Four identical pivots join the levelling rods of a robot to their lugs; design the pin for them. That makes 1,200 a year.

Starting at the lug's face: the lug has a 20 mm bore, 13 mm deep, and behind it an M12 thread 20.5 mm deep. In front stands a loose spacer ring, 9 mm long, and then two 6004 ball bearings side by side, each 12 mm wide with a 20 mm bore and an inner ring 27 mm outside. The rod's eye turns on them.

The pin must clamp spacer and inner rings to the lug and carry up to 3 kN across, at the middle of the bearings. It can be reached only from the bearings' side, at two of the pivots through a 29 mm hole in a cap. The lug may be aluminium or iron.

Access from one side only makes this a shouldered screw. Its head is 26.5 mm across: it passes the cap's 29 mm hole and bears on the inner ring alone. A 10 mm hexagon socket takes the key.

The load hangs 9 + 12 = 21 mm out from the lug. 3 kN there is 63 N m, and on a 20 mm pin that is 63,000 / 785 = 80 MPa. The 20 mm shank enters the lug by 12 mm, so bending goes into that bore and the thread only pulls. Tightened to 40 N m, the M12 pulls with about 17 kN, or 230 MPa in its 9.6 mm relief groove. That calls for 42CrMo4 and not mild steel.

The pin is turned from bar and the socket broached. The shank is 1 mm shorter than the bore in the lug, so the stack is clamped before the pin bottoms. Only the head is painted.

The model, in CadQuery:

```python
"""Link pin. z = 0 is the tip of its thread and the head is on top; the lug's face lies at z = 30."""

import math

import cadquery as cq

LINK_BEARING = (20, 42, 12)
SPACER, COLLAR_D = 9, 26.5
PIN_SEAT, PIN_THREAD, PIN_HEAD, PIN_KEY, PIN_SOCKET = 12, 18, 7, 10, 7
PIN_NECK = PIN_THREAD + PIN_SEAT + SPACER + 2 * LINK_BEARING[2]
PIN_TOP = PIN_NECK + PIN_HEAD
PIN_PROFILE = [(0, 0), (9.6, 0), (12, 1.2), (12, PIN_THREAD - 4), (9.6, PIN_THREAD - 4), (9.6, PIN_THREAD), (19, PIN_THREAD), (20, PIN_THREAD + 1), (20, PIN_NECK), (COLLAR_D, PIN_NECK),
               (COLLAR_D, PIN_TOP - 0.5), (COLLAR_D - 1, PIN_TOP), (PIN_KEY + 0.2, PIN_TOP), (PIN_KEY + 0.2, PIN_TOP - PIN_SOCKET - 3), (0, PIN_TOP - PIN_SOCKET - 3)]

pin = (
    cq.Workplane("XZ")
    .polyline([(d / 2, z) for d, z in PIN_PROFILE])
    .close()
    .revolve(360, (0, 0, 0), (0, 1, 0))
)
socket = (
    cq.Workplane("XY", origin=(0, 0, PIN_TOP))
    .polygon(6, (PIN_KEY + 0.1) / math.cos(math.pi / 6))
    .extrude(-PIN_SOCKET)
)

result = pin.cut(socket)
```
